- Lower half of a drone's slide-in battery pack, put in and released with one hand. 300,000 a year.
- Datum: centre line, front face, underside of the floor.
- Bay: 30.1 mm wide; two rails, 13.4 to 14.6 mm off centre, tops 0.1 mm below the datum.
- The aircraft's tail wall, 0.9 mm thick, has its outer face 71.8 mm behind the front. It is flat to 11.1 mm off centre, where its corners begin, rounded at 6.8 mm radius. Its notch is 16.6 mm wide, with the lower edge 4.0 mm below the datum. The pack is home against this wall.
- Lid: 29.8 x 76.5 mm, meets the tray 6.3 mm up.
- Cell: 25 x 40 x 8 mm, on a 1 mm foam pad, from 34 mm behind the front.
- Board: 27.5 x 14.4 x 0.8 mm, underside 2.2 mm up; 1.8 mm holes 13.5 mm behind the front, 11 mm right and 7 mm left. Power socket at the front, 8 mm wide; micro-USB on the left, 7 mm behind the front.

The hard part is a latch that needs no extra piece and no hole in the floor under a lithium cell. I hang a leaf below the closed floor, 16 mm wide and 1.7 mm thick at its root. Its barb drops 1.2 mm just inside the tail wall, with 0.25 mm of play.

To pass the notch the barb lifts 1.1 mm, 17.7 mm from the root. The strain is 3 x 1.7 x 1.1/(2 x 17.7²) = 0.9 %, which ABS stands for short pushes. Two gussets back up the root. The leaf runs on to a ribbed thumb pad behind the tail.

A skirt hangs down behind the aircraft's wall, and two ribs in it stop the pack there. The skirt's own front edges can't: they lie 13.7 to 14.8 mm off centre, where the wall has rounded away, and stand 0.5 mm clear of it, so without the ribs the pack would run on against the housing of the drone's power plug, 0.2 mm ahead of its front. The ribs stand 10 to 11 mm off centre, where the wall is still flat. They are as deep as the skirt and reach forward from its rear wall to 71.8 mm behind the front. The front lower edge is chamfered to find the rails.

Inside, two 1.65 mm pegs locate the board, and ribs keep the cell from sliding into it. Notches at the front and left free the two sockets. It is moulded with one slide, from the tail, which forms the gap above the latch.

The part in CadQuery (millimetres):

```python
"""Battery tray, drawn in its place in the aircraft.

x = 0 is the centre line and +x the left side; the front face lies at y = -31, with the tail toward +y, and the underside of the floor at z = 17.3.
"""

from math import radians, tan
import cadquery as cq

THIN_WALL = 0.9
RIB = 1.2
DRAFT = 1.0
LEAST_DRAFT = 0.6
BOSS_D = 3.4
DECK_Z = 32.2
TAIL_Y = 41
SHOULDER_SEAM = 17.2
PACK_W = 29.8
PACK_FRONT = -31
PACK_END = 45.5
PACK_Z = 17.3
PACK_SEAM = 23.6
PACK_SKIRT_Z = 12
PACK_WALL, PACK_CHAMFER = 1, 0.6
PACK_FLOOR = PACK_Z + PACK_WALL
LATCH_W, LATCH_ROOT, LATCH_END, LATCH_Z, LATCH_T, LATCH_BARB, LATCH_PLAY = 16, 22, 46.5, 13.4, 1.7, 1.2, 0.25
LATCH_PAD_H = 1.2
CELL_SIZE, CELL_Y = (25, 40, 8), 23  # far aft, to balance the camera in the drone's nose
PACK_BOARD, PACK_BOARD_Y, PACK_BOARD_Z = (27.5, 14.4, 0.8), -22.5, 19.5
PACK_BOARD_TOP = PACK_BOARD_Z + PACK_BOARD[2]
PACK_PEGS, PACK_PEG_D = [(-11, 5), (7, 5)], 1.8
USB_Y = -1.5
POWER_W = 8
CELL_PAD = (22, 36, 1)


def slope(angle):
    return tan(radians(angle))


def both(solid):
    """A feature of the left side, and its mirror image on the right."""
    return solid.mirror("YZ", union=True)


def pack_outline(z, inset=0):
    """The pack's outline at height z, moved in by inset."""
    x, y0, y1 = PACK_W / 2 - inset, PACK_FRONT + inset, PACK_END - inset
    r0, r1 = 1.5 - inset, 4 - inset
    return (
        cq.Workplane("XY", origin=(0, 0, z))
        .moveTo(r0 - x, y0)
        .lineTo(x - r0, y0)
        .tangentArcPoint((x, y0 + r0), relative=False)
        .lineTo(x, y1 - r1)
        .tangentArcPoint((x - r1, y1), relative=False)
        .lineTo(r1 - x, y1)
        .tangentArcPoint((-x, y1 - r1), relative=False)
        .lineTo(-x, y0 + r0)
        .tangentArcPoint((r0 - x, y0), relative=False)
        .close()
        .val()
    )


def pack_prism(z0, z1, draft, inset=0):
    """The pack's outline drawn from z0 to z1, narrowing by the draft on its way."""
    wires = [pack_outline(z0, inset), pack_outline(z1, inset + abs(z1 - z0) * slope(draft))]
    return cq.Workplane(obj=cq.Solid.makeLoft(wires, True))


def block(x0, x1, y0, y1, z0, z1, draft=0):
    """A block drawn from z0 to z1, narrowing by the draft on its way."""
    inset = abs(z1 - z0) * slope(draft)
    return (
        cq.Workplane("XY", origin=((x0 + x1) / 2, (y0 + y1) / 2, z0))
        .rect(x1 - x0, y1 - y0)
        .workplane(offset=z1 - z0)
        .rect(x1 - x0 - 2 * inset, y1 - y0 - 2 * inset)
        .loft(ruled=True)
    )


def across_x(profile, x0, x1):
    """A profile of points (y, z), drawn from x0 to x1."""
    return cq.Workplane("YZ", origin=(x0, 0, 0)).polyline(profile).close().extrude(x1 - x0)


def latch_gap(half):
    """The room between the latch and the floor, which a slide forms from the tail."""
    end = PACK_END + 40
    rise = (end - LATCH_ROOT) * slope(LEAST_DRAFT)
    ceiling = PACK_Z - (PACK_END - PACK_WALL / 2 - LATCH_ROOT) * slope(LEAST_DRAFT)
    return across_x([(LATCH_ROOT, LATCH_Z + LATCH_T), (end, LATCH_Z + LATCH_T - rise), (end, ceiling + rise), (LATCH_ROOT, ceiling)], -half, half)


floor, half = PACK_FLOOR, LATCH_W / 2
tail = TAIL_Y - (DECK_Z - SHOULDER_SEAM) * slope(LEAST_DRAFT)
catch, c = tail - THIN_WALL - LATCH_PLAY, PACK_CHAMFER

case = (
    pack_prism(PACK_SEAM, PACK_SKIRT_Z, LEAST_DRAFT)
    .cut(block(-20, 20, PACK_FRONT - 2, tail, PACK_Z, PACK_SKIRT_Z - 1, -LEAST_DRAFT))
    .cut(across_x([(PACK_FRONT - 1, PACK_Z + c + 1), (PACK_FRONT - 1, PACK_Z - 1), (PACK_FRONT + c + 1, PACK_Z - 1)], -20, 20))
    .cut(pack_prism(PACK_SEAM, floor, LEAST_DRAFT, PACK_WALL))
    .cut(pack_prism(PACK_Z, PACK_SKIRT_Z - 1, -LEAST_DRAFT, 1.2).intersect(block(-20, 20, 30, 50, 0, 30)))
)

# two ribs in the skirt, which stop the pack on the flat of the aircraft's tail wall
case = case.union(both(block(10, 11, tail, PACK_END - PACK_WALL / 2, PACK_Z, PACK_SKIRT_Z, LEAST_DRAFT)))

# the latch: a leaf under the closed floor, on a root with two gussets, with a barb and a ribbed thumb pad in a notch of the skirt
root = LATCH_ROOT - LATCH_T + 0.2
gusset = (
    cq.Workplane("XY", origin=(half - 2.5, root, PACK_Z))
    .moveTo(0, -3)
    .rect(1.1, 6)
    .workplane(offset=LATCH_Z - PACK_Z)
    .moveTo(0, -0.2)
    .rect(1, 0.4)
    .loft(ruled=True)
)
case = (
    case.cut(block(-half - 1.2, half + 1.2, TAIL_Y, PACK_END + 1, PACK_Z, PACK_SKIRT_Z - 1, -DRAFT))
    .union(block(-half, half, LATCH_ROOT - LATCH_T, LATCH_END, PACK_Z, LATCH_Z, LEAST_DRAFT))
    .cut(latch_gap(half + 1))
    .union(both(gusset))
    .union(across_x([(catch - 2.8, LATCH_Z), (catch - 0.5, LATCH_Z - LATCH_BARB), (catch, LATCH_Z - LATCH_BARB), (catch, LATCH_Z)], 1 - half, half - 1))
)
for y in (tail + 1.2, LATCH_END - 3, LATCH_END - 1.1):
    case = case.union(block(0.3 - half, half - 0.3, y - 0.2, y + 0.8, LATCH_Z, LATCH_Z - LATCH_PAD_H * (y - TAIL_Y) / (LATCH_END - TAIL_Y), 5))

# ribs ahead of the cell, seats and pegs for the board, and windows for its two sockets
front = CELL_Y - CELL_SIZE[1] / 2 - 0.6
pegs = cq.Workplane("XY", origin=(0, PACK_BOARD_Y, floor)).pushPoints(PACK_PEGS).circle(BOSS_D / 2).extrude(PACK_BOARD_Z - floor)
pins = (
    cq.Workplane("XY", origin=(0, PACK_BOARD_Y, PACK_BOARD_Z))
    .pushPoints(PACK_PEGS)
    .circle((PACK_PEG_D - 0.15) / 2)
    .extrude(PACK_BOARD_TOP + 0.6 - PACK_BOARD_Z)
)
usb = PACK_BOARD_Y + USB_Y
case = (
    case.union(both(block(5, 10, front - RIB, front, floor, floor + CELL_PAD[2] + 2, LEAST_DRAFT)))
    .union(both(block(3, 13, PACK_BOARD_Y - 0.5, PACK_BOARD_Y + 0.5, floor, PACK_BOARD_Z)))
    .union(pegs)
    .union(pins)
    # notches for the blade socket and for the micro-USB B socket
    .cut(block(-POWER_W / 2 - 0.2, POWER_W / 2 + 0.2, PACK_FRONT - 1, PACK_FRONT + 2, PACK_BOARD_TOP - 0.1, PACK_SEAM + 1, -DRAFT))
    .cut(block(PACK_W / 2 - 2, PACK_W / 2 + 1, usb - 4.4, usb + 4.4, PACK_BOARD_TOP - 0.5, PACK_SEAM + 1, -DRAFT))
)

result = case
```
